We need the underside of a field vehicle's hull. It closes the hull below and at both sloped ends, and is the floor that two 43 kg batteries, their rails and the inner walls stand on.

Measure x from the vehicle's middle and z from the ground. The side sheets' inner faces are at y ±584. Their lower edges run level at z 380 to x ±700, then rise straight to x ±880 at z 695. The end walls' inner faces are at x ±874, and reach down to z 655 in the middle. An 80 mm pivot socket lies along x at each end, its axis at y 0, z 715, from x 775 outward.

Cross walls at x ±420, lengthwise keels at y ±42 beyond them, and battery rails at y ±282 between them divide the floor into bays. Water gets in from above, and mud and stones hit from below. 25 a year.

One folded sheet does it. A floor with separate end plates would put two long seams where stones strike and water collects. I take 2 mm S355, laser-cut and bent twice, 1,168 mm wide to fit between the sides.

The floor lies at z 383, 3 mm above the sides' lower edges, which leaves a ledge for the weld. It is flat to x ±700. The ends then rise parallel to the sides' edges and meet the end walls at about z 687. The bends have a 3 mm inner radius.

That top edge would run into the pivot socket, whose underside is at z 675. A notch 82 mm wide and 25 mm deep along the slope lets it pass.

The inner walls would dam the water. Nine 12 mm drains, at x 0 and ±600 and y 0 and ±500, open the bays: three between the cross walls and three beyond each of them.

The model, in build123d:

```python
"""Belly tub."""

import math
from build123d import *

SKIN = 2
SHEET = 3
HALF_L, HALF_W = 880, 590
DECK_Z = 765  # underside of the deck, and top of the hull's side rails, which lie on the side sheets (not the battery rails)
RAIL_H = 70
RAIL_Z = DECK_Z - RAIL_H
BELLY_Z, BELLY_X = 380, 700
SLOPE = (HALF_L - BELLY_X) / (RAIL_Z - BELLY_Z)  # the hull's ends
INNER_Y = HALF_W - 6  # inner face of the hull's sides
TUB_Z = BELLY_Z + 3
TUB_DRAINS, TUB_DRAIN_D = [(x, y) for x in (-600, 0, 600) for y in (-500, 0, 500)], 12  # one in each bay between bulkheads, keels and battery rails
END_T = 6
END_X = HALF_L - END_T
PIVOT_D = 80
Y = Vector(0, 1, 0)
Z = Vector(0, 0, 1)
SIDES = (1, -1)


def corner_arcs(points, radii):
    """Start, middle and end of the arc that rounds each inner point of a polyline."""
    arcs = []
    for a, b, c, r in zip(points, points[1:], points[2:], radii):
        back, on = (a - b).normalized(), (c - b).normalized()
        half = math.radians(back.get_angle(on)) / 2
        arcs.append((b + back * (r / math.tan(half)), b + (back + on).normalized() * (r / math.sin(half) - r), b + on * (r / math.tan(half))))
    return arcs


def rounded_line(points, radii):
    edges, last = [], points[0]
    for start, middle, end in corner_arcs(points, radii):
        edges += [Edge.make_line(last, start), Edge.make_three_point_arc(start, middle, end)]
        last = end
    return edges + [Edge.make_line(last, points[-1])]


def folded(plane, points, t, radius):
    """Section of a folded sheet. The points run along its outside, turning left; radius is the inner one, or one for each bend."""
    outer = [Vector(p) for p in points]
    radii = radius if isinstance(radius, (list, tuple)) else [radius] * (len(outer) - 2)
    left = [Z.cross((b - a).normalized()) for a, b in zip(outer, outer[1:])]
    inner = [p + (m + n) * (t / (1 + m.dot(n))) for p, m, n in zip(outer, [left[0], *left], [*left, left[-1]])]
    ends = [Edge.make_line(outer[k], inner[k]) for k in (0, -1)]
    return plane * Face(Wire(rounded_line(outer, [r + t for r in radii]) + rounded_line(inner, radii) + ends))


def drill(plane, points, d, depth=None):
    """Holes in the piece being built: right through, or to depth on both sides of the plane."""
    with Locations(plane):
        with Locations(*points):
            Hole(d / 2, depth)


top = TUB_Z + (END_X - BELLY_X) / SLOPE
with BuildPart() as tub:
    extrude(folded(Plane.XZ, [(-END_X, top), (-BELLY_X, TUB_Z), (BELLY_X, TUB_Z), (END_X, top)], SKIN, SHEET), amount=INNER_Y, both=True)
    for s in SIDES:  # notches for the pivot sockets
        with Locations(Plane((s * END_X, 0, top), Y, (s * SLOPE, 0, 1))):
            Box(PIVOT_D + 2, 20, 50, mode=Mode.SUBTRACT)
    drill(Plane.XY, TUB_DRAINS, TUB_DRAIN_D)

result = tub.part
```
